We need the front lower member of a floor stand that carries a two-axis robot arm. Measure along it from its middle.

- It joins two 25.4 mm square steel end tubes, whose inner faces are at ±462 mm.
- Two 25.4 mm square uprights stand on it at ±76.2 mm. Sloping braces land on it from ±219 to ±258 mm. Corner plates lie under it from ±388 mm outward.
- A drive plate lies on its front face. An M8 bolt passes front to back at ±76.2 mm, at mid-height. Around each bolt a sleeve, 13.8 mm in diameter and 22.4 mm long, enters from the front until it is flush, and needs a seat at its rear end.

Worst load: the stand is about to tip, and all 42 kg rests on one foot, 475 mm from the middle. It works indoors. One is needed this year.

The neighbours are 25.4 mm square, so a tube of the same size keeps all faces flush for welding and for the drive plate. I take S235 with a 3 mm wall, sawn square to 924 mm.

At the point of tipping, the middle carries 42 × 9.81 × 0.475 = 196 N m. The section modulus, taken through the bolt holes, is about 1,590 mm³, so the stress is 123 MPa. That is about half of the steel's 235 MPa.

Each bolt position has two different holes. The front wall is opened to 14 mm, so that the 13.8 mm sleeve slides in. The rear wall has only a 9 mm hole, which leaves a seat for the sleeve's end around the M8 bolt. Both holes lie at mid-height, where they cost little bending strength.

The model, in FreeCAD:

```python
"""Front rail."""

import FreeCAD as App
import Part
from FreeCAD import Vector

CLEARANCE = {3: 3.4, 4: 4.5, 5: 5.5, 6: 6.6, 8: 9, 10: 11}
TUBE, TUBE_WALL, TUBE_CORNER = 25.4, 3, 4
RAIL_LENGTH = 924  # as long on the left as on the right
TRESTLE_TOP = 177.8
# no vent is drilled in this rail: its bolt holes let the weld gases out
FRAME_BOLT = 8
SLEEVE_HOLE = 14
FRAME_BOLT_X = (TRESTLE_TOP - TUBE) / 2


def rounded_bar(size, corner):
    bar = Part.makeBox(RAIL_LENGTH, size, size, Vector(-RAIL_LENGTH / 2, -size / 2, -size / 2))
    long_edges = [e for e in bar.Edges if abs(e.Length - RAIL_LENGTH) < 0.001]
    return bar.makeFillet(corner, long_edges)


cross_holes = (-FRAME_BOLT_X, FRAME_BOLT_X)

tube = rounded_bar(TUBE, TUBE_CORNER).cut(rounded_bar(TUBE - 2 * TUBE_WALL, TUBE_CORNER - TUBE_WALL))
for x in cross_holes:
    tube = tube.cut(Part.makeCylinder(CLEARANCE[FRAME_BOLT] / 2, TUBE, Vector(x, 0, 0), Vector(0, 1, 0)))
    tube = tube.cut(Part.makeCylinder(SLEEVE_HOLE / 2, TUBE, Vector(x, 0, 0), Vector(0, -1, 0)))

result = tube
Part.show(result)
```
